In a robot's elbow, a servo motor and a strain wave reducer sit on opposite sides of a casting's 7 mm ledge, which has a 44 mm bore. This part joins the motor to that stack and keeps the reducer's grease in; 200 are needed a year. From the motor's face, the ledge lies 11 mm away. The motor has a 30 mm pilot, 2.5 high, and two M4 screws on 46 mm at 45° and 225°, reaching 6 mm past its face. The reducer's twelve M3 screws, on 56 mm from 0°, come through the ledge and reach 7 mm beyond it; a 3 mm dowel on that circle at −75° reaches 4.5 mm. A 15 mm hub turns in the middle at up to 3,000 rpm. The casting leaves a 63 mm round recess, and the motor's reaction is 22.5 / 50 = 0.45 N m.

Everything that must run true is round and on one axis, so the part is turned from 6061, then drilled. The torque is small, so aluminium is strong enough.

The flange is 62 mm across and 11 thick. Twelve M3 threads go right through it and hold 7 mm of screw, more than twice the diameter, so the part serves as the nut for the whole stack. The motor's M4 threads are blind.

A 43.96 mm spigot centres it in the ledge. It is 6.5 mm long, 0.5 short of the ledge's thickness, so the flange seats first. A groove round it, 2 wide and 1.2 deep, takes a 1.5 mm O-ring. From the spigot's end a 26 mm seat, 7.5 deep, takes a 15 x 26 x 7 lip seal for the hub. The O-ring closes the gap round the spigot, the lip seal that round the hub.

The dowel's hole is 3.1 mm, a slip fit, so that the dowel sets the angle and the spigot alone sets the centre.

The model, in CadQuery:

```python
"""Elbow adapter."""

import math
import cadquery as cq

LEAD_IN = 0.5
PLAY = 0.04  # comes off a spigot's diameter
THREADS = {3: (0.5, 3.4), 4: (0.7, 4.5), 5: (0.8, 5.5), 12: (1.75, 13.5)}
PIN_D = 3
PIN_SLIP = 0.1
GROOVE_W, GROOVE_DEPTH = 2, 1.2


class MOTOR_100:
    pcd = 46
    screws = (45, 225)
    pilot = 30
    pilot_h = 2.5


RING_SCREWS = 12


class ELBOW:
    motor = MOTOR_100
    d = 62
    pcd = 56
    ledge = 7
    bore = 44
    adapter = 11
    hub = 15
    seal = 26


SEAL_W = 7
RING_PIN_ANGLE = 180 / RING_SCREWS


def polar(r, degrees):
    return r * math.cos(math.radians(degrees)), r * math.sin(math.radians(degrees))


def bolt_circle(d, angles):
    """Points on a circle: at the given angles, or so many evenly spaced."""
    return [polar(d / 2, a) for a in (angles if isinstance(angles, tuple) else [360 * k / angles for k in range(angles)])]


def revolved(points):
    """A half section (r, z), revolved about z."""
    return cq.Workplane("XZ").polyline(points).close().revolve(360, (0, 0, 0), (0, 1, 0))


def drill_depth(m, thread):
    return thread + 1.5 * THREADS[m][0] + 0.1


def core_d(m):
    return round(m - THREADS[m][0] - 0.01, 1)


def tapped(m, thread):
    """A blind tapped hole from z = 0 up, with the tap drill's run-on and point."""
    core, deep = core_d(m) / 2, drill_depth(m, thread)
    return revolved([(0, 0), (m / 2, 0), (m / 2, thread), (core, thread), (core, deep), (0, deep + 0.6 * core)])


def ring_pin(joint, turned=0):
    return polar(joint.pcd / 2, RING_PIN_ANGLE - turned)


def spigot_h(joint):
    return joint.ledge - 0.5


def adapter_outside(joint, r):
    """From the motor's face at z = 0 up to the spigot's end."""
    top, spigot = joint.adapter + spigot_h(joint), (joint.bore - PLAY) / 2
    groove = joint.adapter + GROOVE_W
    return [(r - LEAD_IN, 0), (r, LEAD_IN), (r, joint.adapter), (spigot, joint.adapter), (spigot, groove), (spigot - GROOVE_DEPTH, groove),
            (spigot - GROOVE_DEPTH, groove + GROOVE_W), (spigot, groove + GROOVE_W), (spigot, top - 1), (spigot - LEAD_IN, top)]


def adapter_inside(joint):
    """From the spigot's end down: seal seat, the hub's passage, the motor's pilot."""
    top, seal, eye, pilot, deep = joint.adapter + spigot_h(joint), joint.seal / 2, joint.hub / 2 + 1.5, joint.motor.pilot / 2, joint.motor.pilot_h + 1
    return [(seal + LEAD_IN, top), (seal, top - 1), (seal, top - SEAL_W - 0.5), (eye, top - SEAL_W - 0.5), (eye, deep), (pilot, deep), (pilot, LEAD_IN), (pilot + LEAD_IN, 0)]


ELBOW_MOTOR_THREAD, PLUGS_TURN = 7.1, 90  # motor and adapter are turned 90 degrees from the reducer, so its dowel, at 15 degrees there, lies at -75 here

ring_holes = cq.Workplane("XY").pushPoints(bolt_circle(ELBOW.pcd, RING_SCREWS)).circle(1.5).extrude(ELBOW.adapter)
pin_hole = cq.Workplane("XY").pushPoints([ring_pin(ELBOW, PLUGS_TURN)]).circle((PIN_D + PIN_SLIP) / 2).extrude(ELBOW.adapter)

adapter = revolved(adapter_outside(ELBOW, ELBOW.d / 2) + adapter_inside(ELBOW)).cut(ring_holes)
for x, y in bolt_circle(MOTOR_100.pcd, MOTOR_100.screws):
    adapter = adapter.cut(tapped(4, ELBOW_MOTOR_THREAD).translate((x, y, 0)))
adapter = adapter.cut(pin_hole)

result = adapter
```
